Under a pool cleaning robot, water is sucked in through a mouth 160 mm wide. This piece closes the gap behind the mouth, so that dirt is stopped there and the suction stays near the floor.

Datum: the middle of the screw line on the hull's flat underside, 14 mm above the pool's floor; the robot travels forward at 11 m/min.
- Seat: 160 mm wide, from 3.4 mm ahead of the line to 3.2 mm behind it.
- Four ST2.9 screws at 24 and 72 mm either side of the middle.
- A brush of 29.7 mm radius turns behind it, its axis 33.4 mm behind the line and 29.9 mm above the floor.
- It must pass over tile joints and small steps without catching.
- Chlorinated water; 20,000 a year.

A rigid edge would catch on steps, so the strip is moulded in soft TPE. A 2 mm thick flange lies on the hull and takes the four screws.

The lip hangs from the flange's rear edge, clear of the seat, and can bend backward. It is 2.4 mm thick at its root and 1.2 mm at its tip, so the bending spreads along the lip instead of gathering at its root. The taper also lets it leave the mould.

It ends 1.5 mm above the floor. That holds back coarse dirt without steady rubbing, but fine sand can pass under it. At the height of the flange the brush passes nearly 3 mm behind. The gate is on the face against the hull, where its mark does no harm.

The model, in CadQuery:

```python
"""Scraper. Soft strip that trails the intake's mouth: it stops the dirt under it, and keeps the suction near the floor."""

import cadquery as cq

FLOOR_Z = 14  # ground clearance
ST29 = dict(pilot=2.3, boss=6.2, clear=3.3)

INLET_X = 78
INTAKE_X = INLET_X + 2
SCRAPER_SCREWS = (-72, -24, 24, 72)

scraper = (
    cq.Workplane("YZ")
    .polyline([(-5.5, 0), (3.2, 0), (3.2, -2), (-3.1, -2), (-4.1, 1.5 - FLOOR_Z), (-5.3, 1.5 - FLOOR_Z)])
    .close()
    .extrude(INTAKE_X, both=True)
    .copyWorkplane(cq.Workplane("XY"))
    .pushPoints([(x, 0) for x in SCRAPER_SCREWS])
    .hole(ST29["clear"], 2)
)

result = scraper
```
